A robot joint is closed by a cap, and this part must seal the wedge-shaped gap between housing and cap against splashes (IP54) while carrying on their outside shape. With z along the joint's axis and x across it, the housing's face lies in the plane z = 39 + 0.345x and the cap's edge in z = 50 + 0.24x (mm); the outside is round, with a radius of 61.0 at z = 10, 60.6 at z = 40, 59.4 at z = 58 and 58.4 at z = 66, and the housing's 110 mm bore must stay clear. The cap comes to rest on posts of its own, so its screws can't close the gap any further. The part is glued to the cap's edge before the cap goes on; we need 900 a year.

The gap is fixed by the cap's posts, so the seal has to bring its own squeeze. A plain wedge made to the size of the gap would only just touch.

I mould it in EPDM, which stands weather and splashes. The wedge fills the space between the two planes, from about 4.8 mm on the high side to 17.4 mm on the low side. Its bore is 110 mm, level with the housing's, and its outside follows the given radii.

On the housing's side I add a bead 1.2 mm wide and 0.9 mm high, between 112.4 and 114.8 mm in diameter. That keeps it 1.2 mm outside the bore's edge, on solid metal all round. As the cap reaches its posts the bead is pressed flat, which concentrates the pressure on a narrow line. The cap's side stays plain for the glue, which seals it and keeps the wedge in place. Compression moulding gives wedge and bead in one step.

The part in FreeCAD (millimetres):

```python
"""Large cap gasket."""

import FreeCAD as App
import Part
from FreeCAD import Vector

# z runs from the output to the cap, x into the neck; the origin is where their axes cross
reach = 79  # to the seam at the output
top = 75  # to the top of the cap
seam_d = 117
barrel = ((60.2, -30), (61, 10), (60.6, 40), (59.4, 58), (58.4, 66))  # (radius, z) along the outside, from the output's end to the cap's rim
rim = (39, 0.345)  # (z on the axis, slope) of the housing's slanted rim
cap_edge = (50, 0.24)  # the same of the cap's edge
collar = 17  # length of the collar that takes the next flange or link
bay_d = 110
SEAM_GAP = 0.3
BEAD, BEAD_WIDTH = 0.9, 1.2  # of the cap's gasket, squeezed flat when the cap seats on its posts

mouth = -reach + collar + SEAM_GAP


def rod(d, z0, z1):
    return Part.makeCylinder(d / 2, z1 - z0, Vector(0, 0, z0))


def ring(d, bore, z0, z1):
    return rod(d, z0, z1).cut(rod(bore, z0, z1))


def slant(low, high):
    """The room between two slanted planes, each given as (z on the axis, slope)."""
    corners = [(x, height + slope * x)
               for x, (height, slope) in ((-reach, low), (reach, low), (reach, high), (-reach, high))]
    points = [Vector(x, -reach, z) for x, z in corners]
    return Part.Face(Part.makePolygon(points + points[:1])).extrude(Vector(0, 2 * reach, 0))


# The outside of housing, gasket and cap as one body, up to the cap's rim
side = [Vector(r, 0, z) for r, z in ((seam_d / 2, mouth), *barrel)]
curve = Part.BSplineCurve()
curve.interpolate(side)
ends = Part.makePolygon([side[-1], Vector(0, 0, side[-1].z), Vector(0, 0, mouth), side[0]])
profile = Part.Face(Part.Wire([curve.toShape()] + ends.Edges))
body = profile.revolve(Vector(0, 0, 0), Vector(0, 0, 1), 360)

piece = body.common(slant(rim, cap_edge)).cut(rod(bay_d, mouth, top))
bead = ring(bay_d + 4 * BEAD_WIDTH, bay_d + 2 * BEAD_WIDTH, mouth, top)
bead = bead.common(slant((rim[0] - BEAD, rim[1]), rim))

result = piece.fuse(bead).removeSplitter()
Part.show(result)
```
